Stows a hand-held soil probe on a field robot; students draw it out at the tail and push it back, often with soil on it. 100 a year.

- Datum: the point on the robot's tray under the front face of the probe's body; x to the left, y rearward, z up.
- Probe: body 12 mm thick, 28 mm high, 40 mm long. Three 3 mm needles, 50 mm long and 9 mm apart in height, point forward.
- Tray: flat, ends at y = 12, open air behind. M3 through holes at (10, -50) and (13.5, 4).
- Side plate at x = -12, battery holder from x = 19.5 with a low screw ear that reaches x = 10 at y = -20, a socket overhead at z = 47.
- Must hold on rough ground, release to a firm two-finger pull, and cover the needle points.

A sheath, a socket and two springs in one piece, with undercuts, at 100 a year: that points to printing in PA12 powder, which also bends without cracking.

The sheath is 55 mm long, so it covers the 50 mm needles. It is 6 mm wide inside and open at the front, where soil falls out. The socket takes the first 12 mm of the body, with 0.3 mm of play a side in its straight part. Its mouth widens to 16 mm, so the probe finds its way in from 2 mm off.

Two arms, 10 mm wide and 2.5 mm thick, run above and below the body to barbs behind it. They start where the tray ends, so the lower one is free to bend too. Each gives about 1.2 mm, a strain near 0.5 %, and presses with about 3 N. With the 45 degree barbs I estimate a release pull of 13 N, to be tested. Two 3 mm feet on the battery's side take the screws.

The part in build123d (millimetres):

```python
"""Probe clip. A sheath for the needles, open at its end for soil to fall out, and a socket for the body, which stands out at the tail for finger and thumb.
Two springy arms lead the probe in from 2 mm off, and their 45 degree barbs let go at a pull of about 13 N; bumps act across them."""

from build123d import *

M3_CLEAR = 3.4
PROBE = (12, 40, 28)
SHEATH_LENGTH, SHEATH_WIDTH, SOCKET_LENGTH, FUNNEL = 55, 6, 12, 2
CLIP_WALL, CLIP_ARM, ARM_WIDTH, CLIP_PLAY = 1.6, 2.5, 10, 0.3
CLIP_BARB, BARB_LAND, BARB_RAMP, ARM_TIP = 1.5, 0.5, 5.5, 0.8
CLIP_SCREWS, CLIP_FOOT, FOOT_WIDTH = [(10, -50), (13.5, 4)], 3, 9  # from the probe's place
SOCKET_WIDTH, SOCKET_HEIGHT = PROBE[0] + 2 * CLIP_PLAY, PROBE[2] + 2 * CLIP_PLAY
CLIP_HEIGHT = SOCKET_HEIGHT + 2 * CLIP_ARM

slot, socket, barb = SHEATH_WIDTH / 2, SOCKET_WIDTH / 2, PROBE[1] + CLIP_PLAY
crest, tip = barb + CLIP_BARB, barb + CLIP_BARB + BARB_LAND + BARB_RAMP
with BuildPart() as clip:
    with BuildSketch(Plane.YZ):
        Polygon((0, 0), (tip, 0), (tip, ARM_TIP), (crest + BARB_LAND, CLIP_ARM + CLIP_BARB), (crest, CLIP_ARM + CLIP_BARB), (barb, CLIP_ARM), (0, CLIP_ARM), align=None)
    extrude(amount=ARM_WIDTH / 2, both=True)
    mirror(about=Plane.XY.offset(CLIP_HEIGHT / 2))
    with BuildSketch():
        Polygon((0, -SHEATH_LENGTH), (slot + CLIP_WALL, -SHEATH_LENGTH), (slot + CLIP_WALL, -3 * FUNNEL), (socket + CLIP_WALL, -CLIP_WALL),
                (socket + CLIP_WALL, SOCKET_LENGTH - 3 * FUNNEL), (socket + CLIP_WALL + FUNNEL / 2, SOCKET_LENGTH), (0, SOCKET_LENGTH), align=None)
        mirror(about=Plane.YZ)
    extrude(amount=CLIP_HEIGHT)
    for x, y in CLIP_SCREWS:
        with BuildSketch():
            SlotCenterPoint((x / 2 + FOOT_WIDTH / 4, y), (x, y), FOOT_WIDTH)
        extrude(amount=CLIP_FOOT)
    with BuildSketch(Plane.XY.offset(CLIP_ARM)):
        Polygon((0, -SHEATH_LENGTH), (slot, -SHEATH_LENGTH), (slot, -2 * FUNNEL), (slot + FUNNEL, 0), (socket, 0),
                (socket, SOCKET_LENGTH - 2 * FUNNEL), (socket + FUNNEL - CLIP_PLAY, SOCKET_LENGTH), (0, SOCKET_LENGTH), align=None)
        mirror(about=Plane.YZ)
    extrude(amount=SOCKET_HEIGHT, mode=Mode.SUBTRACT)
    with Locations(*CLIP_SCREWS):
        Hole(M3_CLEAR / 2)

result = clip.part
```
